- Three of these each hold a proximity sensor that reports one position of a turning cam on top of a machine's gear case.
- Datums: the cam's upright axis, and the top of a machined iron pad for each stand. The pad reaches from 289 to 343 mm from the axis, is 50 mm wide, and has 27 mm of iron for threads.
- Sensor: M12 x 1, 60 mm long, with two nuts 17 mm across flats. It points level at the axis, 77 mm above the pad, with its face 274 mm from the axis.
- The flag's end passes at 272.5 mm, and the cam's play shifts it by 0.1 mm either way. The sensor's rated reach is 2 mm.
- A toothed ring, 298 mm in radius, turns overhead and sinks to 126 mm above the pad.
- Load: the sensor's 28 g and pulls on its lead.
- Greasy, dry of slurry.
- 120 a year.

The sensor is drawn at a gap of 1.5 mm, but it is sure of the flag only up to 81% of its rated reach, 1.62 mm, and the cam's play can add 0.2 mm. So the nuts must set the gap to 1 mm, with the sensor's face at 273.5 mm. The stand may then give by only a fraction of 0.42 mm. It is an angle of 4 mm S235 sheet, 44 mm wide, laser-cut, bent once and zinc-plated. A pull of 10 N at the sensor bends the upright by 10 x 77³ / (3 x 210000 x 235) = 0.03 mm. If it pulls outward, the foot also lifts over the 21 mm between the upright and the screw heads, which adds 10 x 77² x 21 / (210000 x 235) = 0.025 mm. Together that is 0.06 mm.

The upright is 93 mm high. Its 12.5 mm hole lies 77 mm up, which leaves 16 mm above the middle for the nuts to seat on. The nuts set the gap, so the bend needs no close tolerance. The top stays 33 mm below the toothed ring.

The foot is 44 mm long and lies wholly on the pad. Its two 6.6 mm holes for M6 screws are 24 mm apart, one on each side of the sensor, so that the 10 mm heads can be lifted past it.

The model, in FreeCAD:

```python
"""Limit stand.

The origin lies on the pad, 296 mm from the cam's axis, in the middle of the upright's face toward it; x points away from the axis, z up.
"""

from math import cos, radians

import FreeCAD as App
import Part
from FreeCAD import Vector

CLEARANCE = {3: 3.2, 4: 4.5, 5: 5.5, 6: 6.6, 8: 9, 10: 11, 12: 13.5, 16: 17.5}
BRACKET_T = 4
CASE_TOP = 660
CASE_PAD = CASE_TOP + 5
SENSOR_D = 12
SENSOR_STAND_W = 44
FLAG_Z = 742
SENSOR_STAND_HOLES = [Vector(28, y, 0) for y in (-12, 12)]
SENSOR_STAND_SCREW_D = 6


def folded(height, length, width, t):
    """An upright L of sheet, bent with an inside radius of one thickness."""
    y = -width / 2
    r = 2 * t  # outside radius, and the distance of the bend's axis from both outer faces
    outer_mid = r - r * cos(radians(45))
    inner_mid = r - t * cos(radians(45))
    edges = [
        Part.LineSegment(Vector(0, y, height), Vector(0, y, r)),
        Part.Arc(Vector(0, y, r), Vector(outer_mid, y, outer_mid), Vector(r, y, 0)),
        Part.LineSegment(Vector(r, y, 0), Vector(length, y, 0)),
        Part.LineSegment(Vector(length, y, 0), Vector(length, y, t)),
        Part.LineSegment(Vector(length, y, t), Vector(r, y, t)),
        Part.Arc(Vector(r, y, t), Vector(inner_mid, y, inner_mid), Vector(t, y, r)),
        Part.LineSegment(Vector(t, y, r), Vector(t, y, height)),
        Part.LineSegment(Vector(t, y, height), Vector(0, y, height)),
    ]
    section = Part.Face(Part.Wire([edge.toShape() for edge in edges]))
    return section.extrude(Vector(0, width, 0))


high = FLAG_Z - CASE_PAD
stand = folded(high + 16, SENSOR_STAND_W, SENSOR_STAND_W, BRACKET_T)

holes = [Part.makeCylinder((SENSOR_D + 0.5) / 2, BRACKET_T, Vector(0, 0, high), Vector(1, 0, 0))]
for hole in SENSOR_STAND_HOLES:
    holes.append(Part.makeCylinder(CLEARANCE[SENSOR_STAND_SCREW_D] / 2, BRACKET_T, hole))

result = stand.cut(holes)
Part.show(result)
```
